We need the moving part of a sampling valve: it shuts the port flush, opens when a syringe is pressed in, and shuts itself again. Depths are from the port's mouth.

- Port: 4.3 mm across, 6% taper, whole to 2.8 mm. It then widens to 5.3 mm at 5.5 mm. Two opposed ribs, 1.2 mm wide, carry the taper on to a gap of 3.85 mm and end near 9 mm.
- Below is a conical seat, 5.4 mm across at 9.6 mm deep and 7.5 mm at 10.8 mm.
- Then a chamber 8.2 mm across, with its floor at 20.1 mm and a 2.0 mm inlet hole in the centre.

The syringe's tip is 3.94 mm across and travels 6.0 mm. Pressing it in may take 45 N at most. The face is wiped with ethanol; culture flows through at up to 1 bar. Gamma irradiated, 20,000 a year.

One silicone moulding serves as plug, spring and channel. It is about 60 Shore A and hollow from its foot to just under the head.

The head is 4.4 mm across in a 4.3 mm bore, so the port presses its 2.5 mm slit shut. The slit is knifed after the cure and has no width at rest. It lies in line with the ribs. At 6 mm depth they stand 3.94 mm apart and squeeze the head's ends by 0.46 mm, while the port is wide the other way, so the slit opens. Grooves 1.5 mm wide run on the ribs and keep the stem from turning. The face is dished by 0.7 mm, so the tip presses on its rim.

The stroke is shared by a bellows with two folds, 6.8 mm across, and a long neck. The stem is 1.3 mm longer than its room, and this preload returns it until its shoulder meets the conical seat. The force, estimated at 25 N, is to be tested.

The model, in build123d:

```python
"""Valve stem. A hollow spring: its two folds and its long neck each take half of the stroke. A syringe presses on the rim of the dished head and spreads the slit. The port's mouth is at z = 31, and depths run from there toward -z."""

from math import radians, tan
from build123d import *

DOWN = (Align.CENTER, Align.CENTER, Align.MAX)
LUER_MOUTH, LUER_TIP, LUER_L, LUER_TAPER = 4.3, 3.94, 7.5, 0.06
LUER_WEDGE = 0.04  # interference of the luer joint below the chamber; here it only helps to place the floor
HUB_END = 8.7
PORT_Z = 31
RELIEF_D, RELIEF_Z, RELIEF_ANGLE, SLIT_RIB, SEAT_Z = 5.3, PORT_Z - 2.8, 12, 1.2, 21.4
MALE_Z = HUB_END - (LUER_MOUTH + LUER_WEDGE - LUER_TIP) / LUER_TAPER
FLOOR_Z = MALE_Z + LUER_L + 1.4
STEM_D, STEM_WALL, STEM_FOLD, STEM_SET = 6.8, 1.2, 0.6, 1.3  # 60 Shore A, oiled; drawn into the floor by its preload
STEM_SHOULDER, STEM_KEY_D, STEM_NECK_D, STEM_BORE = 20.6, 4.7, 3.5, 1.3
HEAD_D, HEAD_LAND, HEAD_T, HEAD_DISH = 4.4, 0.9, 1.6, 0.7
SLIT = (0.02, 2.5)  # cut with a knife, so that it is shut at rest


def outline(corners):
    """A face from corners (x, y) or (x, y, radius)."""
    with BuildLine() as rim:
        FilletPolyline([c[:2] for c in corners], radius=[c[2] if len(c) > 2 else 0 for c in corners], close=True)
    face = Face(rim.wire())
    return face if face.normal_at().Z > 0 else -face


def turned(corners, arc=360):
    """A solid round z from corners (r, z) or (r, z, radius)."""
    with BuildPart() as part:
        with BuildSketch(Plane.XZ):
            add(outline(corners))
        revolve(revolution_arc=arc)
    return part.part


THROAT_D = LUER_MOUTH - (PORT_Z - RELIEF_Z) * LUER_TAPER
RAMP_END = RELIEF_Z - (RELIEF_D - THROAT_D) / 2 / tan(radians(RELIEF_ANGLE))
STEM_FOOT = FLOOR_Z - STEM_SET
BELLOWS = [(STEM_D / 2 - k % 2 * STEM_FOLD, STEM_FOOT + k * (STEM_SHOULDER - STEM_FOOT) / 4) for k in range(5)]


def stem_bore():
    return turned([(0, STEM_FOOT), *((r - STEM_WALL, z) for r, z in BELLOWS[:-1]), (STEM_BORE / 2, STEM_SHOULDER - 0.8),
                   (STEM_BORE / 2, PORT_Z - HEAD_T - 0.5), (0, PORT_Z - HEAD_T)])


key, neck = STEM_KEY_D / 2, STEM_NECK_D / 2
with BuildPart() as stem:
    add(turned([(0, STEM_FOOT), *BELLOWS, (key, SEAT_Z + 0.3), (key, RAMP_END - 0.9), (neck, RELIEF_Z - 0.5), (neck, PORT_Z - HEAD_T),
                (HEAD_D / 2, PORT_Z - HEAD_LAND), (HEAD_D / 2, PORT_Z), (LUER_TIP / 2, PORT_Z), (0, PORT_Z - HEAD_DISH)]))
    add(stem_bore(), mode=Mode.SUBTRACT)
    with BuildSketch(Plane.YZ):  # grooves that run on the port's ribs, and keep the slit in line with them
        add(outline([(neck + 0.05, RELIEF_Z), (neck + 0.05, SEAT_Z + 0.4), (STEM_D, SEAT_Z + 0.4), (STEM_D, RELIEF_Z)]))
        mirror(about=Plane.YZ)
    extrude(amount=SLIT_RIB / 2 + 0.15, both=True, mode=Mode.SUBTRACT)
    with Locations((0, 0, PORT_Z)):
        Box(*SLIT, HEAD_T + 0.6, align=DOWN, mode=Mode.SUBTRACT)

result = stem.part
```
